A backhoe's stabilizer leg has two 10 mm steel side plates, 66 mm apart, about 67 mm deep between its ends. This part joins them along the leg; each leg has one above and one below the centre line.

- At 0 and 760 mm along the leg, 45 mm pivot tubes cross between the side plates on the centre line. They are welded in after this part.
- A hydraulic cylinder pushes on the side plates 665 mm along. There the leg as a whole carries 3.4 kNm of bending in the plane of the side plates, and 48 kN of tension.
- The side plates' edges must keep room for a weld bead outside this part.
- Mud and standing water.
- 1,600 a year.

Two separate side plates would carry the leg's load at about 263 MPa. Joined into a box by two strips, they see about 150 MPa, because each strip works as a flange 24.5 mm from the centre line.

For that, 5 mm S355 is enough. It is a plain laser-cut rectangle, 690 x 66 mm, welded along both long edges and painted with the leg. Upper and lower strips are the same piece, so nobody can mix them up.

With its outer face 27 mm from the centre line, each strip leaves 6 to 8 mm of side plate beyond it as land for the fillet. It runs from 35 to 725 mm along the leg: past the cylinder's push at 665 mm, but 12.5 mm short of each pivot tube, so that the tubes slide in freely and can be welded all round. The open ends also let water out.

CAD program (FreeCAD, mm):

```python
"""Leg web. x runs along the leg, and x = 0 is the strip's end at 35 mm along it."""

import FreeCAD as App
import Part
from FreeCAD import Vector

leg_in = 33
web_t = 5
web_len = 690

t = web_t
length = web_len
width = 2 * leg_in

result = Part.makeBox(length, width, t, Vector(0, -width / 2, 0))
Part.show(result)
```
